Job: a tray that carries a robot's control electronics and pulls out 200 mm to the rear for service. x is from the robot's middle, y rearward from mid-length, z from the floor.

- Slides: faces at x = ±210, M5 threads at y = 420 and 590, z = 92. After welding and coating, their spacing can be up to 3 mm out.
- A lip seal touches the underside at z = 41.5.
- Safety controller: M4 feet 90 x 114 about (140, 500). Converter: M4 feet 70 x 164 about (-150, 460). Circuit board: nine M3 posts, three by three over 138 x 98, about (-5, 500). Together about 1.5 kg.
- End cover: two M4 screws from below at x = ±150, y = 622; its inner face is at y = 636.5.
- Two cable looms, 17 mm thick, are tied at x = ±90, y = 325, z = 137. A bulkhead at y 339 to 344 is open only above z = 100.
- In front of the bulkhead, below both ties, lies a battery that slides out sideways. Its top is at z = 118.5, and it reaches back to y = 327.

Dry inside. 400 a year.

The slides set the width, but they can't be trusted to 3 mm. I let the left wall locate the tray with 5.5 mm holes. The right wall stands 3 mm short of its slide and has 8.4 mm holes, which float on 8 mm flanged spacers. A frame that is slightly out then can't pinch the slides.

The tray is 5 mm aluminium 5052-H32, laser cut and folded with 7 mm inside radii. At that thickness the M4 and M3 threads go straight into the floor, so no nuts are needed underneath, where the seal runs.

The looms must follow the tray through the bulkhead's opening. Two tongues, 20 mm wide, rise from the inner edge 4 mm behind the bulkhead, then turn forward over its sill with their tops at z = 127 and their undersides 3.5 mm above the battery. The looms are tied there, so that pulling the drawer doesn't load their plugs. The tongues end only 7 mm past the tie, and from straight edges it could creep off. So both edges of each tongue have a notch at y = 325, 6 mm wide and 3 mm deep, which keeps the tie in place. The side walls end at z = 122.

CAD program (FreeCAD, mm):

```python
"""Rear drawer."""

import math
import FreeCAD as App
import Part
from FreeCAD import Vector

SKIRT = 40
COVER_T = 1.5
DRAWER_T = 5
DRAWER_W = 420
DRAWER_IN = 360
DRAWER_OUT = 632
DRAWER_TOP = 122
LOOP_X, LOOP_Y, TONGUE_W, TONGUE_TOP = 90, 325, 20, 127
NOTCH_W, NOTCH_DEPTH = 6, 3  # in a tongue's edges, so that the loom's tie can't creep off
DRAWER_Z = SKIRT + COVER_T + DRAWER_T
SLIDE_Z = 92
RUNNER_SCREWS = (420, 590)
DRAWER_FLOAT = 3
SPACER_D = 8
SPACER_PLAY = 0.4
COVER_SCREW_X = 150
COVER_SCREW_Y = 622
IO_AT = (-5, 500)
IO_SCREWS = (138, 98)
SAFETY = (110, 100, 45), (140, 500), (90, 114)
CONVERTER = (90, 150, 36), (-150, 460), (70, 164)
BOTH = (1, -1)
CLEAR = {3: 3.4, 4: 4.5, 5: 5.5, 6: 6.6, 8: 9, 10: 11, 12: 13.5}


def grid(size, at=(0, 0)):
    """The four corners of a hole pattern."""
    return [(at[0] + a * size[0] / 2, at[1] + b * size[1] / 2) for a in BOTH for b in BOTH]


def posts(size, at=(0, 0)):
    """Three rows of three supports under a board."""
    return [(at[0] + a * size[0] / 2, at[1] + b * size[1] / 2) for a in (1, 0, -1) for b in (1, 0, -1)]


def shape(*points):
    """A flat face through corners (u, v, radius); radius 0 leaves a corner sharp."""
    spots, runs, edges = [Vector(u, v, 0) for u, v, r in points], [], []
    for k, here in enumerate(spots):
        r = points[k][2]
        if not r:
            runs.append([here])
            continue
        back = (spots[k - 1] - here).normalize()
        on = (spots[(k + 1) % len(spots)] - here).normalize()
        half = back.getAngle(on) / 2
        leg = r / math.tan(half)
        middle = (back + on).normalize() * (r / math.sin(half) - r)
        runs.append([here + back * leg, here + middle, here + on * leg])
    for run, following in zip(runs, runs[1:] + runs[:1]):
        if len(run) == 3:
            edges.append(Part.Arc(*run).toShape())
        if (following[0] - run[-1]).Length > 1e-6:
            edges.append(Part.LineSegment(run[-1], following[0]).toShape())
    return Part.Face(Part.Wire(edges))


def folded(points, t, r):
    """Section of folded sheet that lies left of a path; r is the inner radius."""
    spots = [Vector(u, v, 0) for u, v in points]
    ways = [(b - a).normalize() for a, b in zip(spots, spots[1:])]
    near, far = [], []
    for here, come, go in zip(spots, ways[:1] + ways, ways + ways[-1:]):
        across = here + Vector(0, 0, 1).cross(come + go) * (t / (1 + come.dot(go)))
        turn = come.cross(go).z
        radii = (0, 0) if abs(turn) < 1e-6 else (r + t, r) if turn > 0 else (r, r + t)
        near.append((here.x, here.y, radii[0]))
        far.append((across.x, across.y, radii[1]))
    return shape(*near, *reversed(far))


ALONG_X = App.Rotation(Vector(1, 1, 1), 120)  # sections read (y, z)
ALONG_Y = App.Rotation(Vector(1, 0, 0), 90)  # sections read (x, z), and are extruded towards -Y


def feet(unit):
    return grid(unit[2], unit[1])


def drawer(m4, m3):
    """A tray, with a tongue at its inner end for each loom that follows it."""
    half, low, bend = DRAWER_W / 2, DRAWER_Z - DRAWER_T, 7
    wall, under, right = DRAWER_IN - DRAWER_T - bend, TONGUE_TOP - DRAWER_T, DRAWER_FLOAT - half

    section = folded([(right, DRAWER_TOP), (right, low), (half, low), (half, DRAWER_TOP)], DRAWER_T, bend)
    tray = section.extrude(Vector(0, 0, DRAWER_OUT - DRAWER_IN))
    tray.Placement = App.Placement(Vector(0, DRAWER_OUT, 0), ALONG_Y)

    section = folded([(LOOP_Y - 7, under), (wall, under), (wall, low), (DRAWER_IN + 1, low)], DRAWER_T, bend)
    tongues, cuts = [], []
    for x in (LOOP_X, -LOOP_X):
        tongue = section.extrude(Vector(0, 0, TONGUE_W))
        tongue.Placement = App.Placement(Vector(x - TONGUE_W / 2, 0, 0), ALONG_X)
        tongues.append(tongue)
        for s in BOTH:
            corner = Vector(x + s * TONGUE_W / 2 - NOTCH_DEPTH, LOOP_Y - NOTCH_W / 2, under)
            cuts.append(Part.makeBox(2 * NOTCH_DEPTH, NOTCH_W, DRAWER_T, corner))

    for d, start, end in ((CLEAR[5], 0, half), (SPACER_D + SPACER_PLAY, right, 0)):
        for y in RUNNER_SCREWS:
            cuts.append(Part.makeCylinder(d / 2, end - start, Vector(start, y, SLIDE_Z), Vector(1, 0, 0)))
    cover = [(s * COVER_SCREW_X, COVER_SCREW_Y) for s in BOTH]
    for d, points in ((4, m4 + cover), (3, m3)):
        for x, y in points:
            cuts.append(Part.makeCylinder(d / 2, DRAWER_T, Vector(x, y, low)))

    return tray.fuse(tongues).removeSplitter().cut(cuts).removeSplitter()


def make_rear_drawer():
    return drawer(feet(SAFETY) + feet(CONVERTER), posts(IO_SCREWS, IO_AT))


result = make_rear_drawer()
Part.show(result)
```
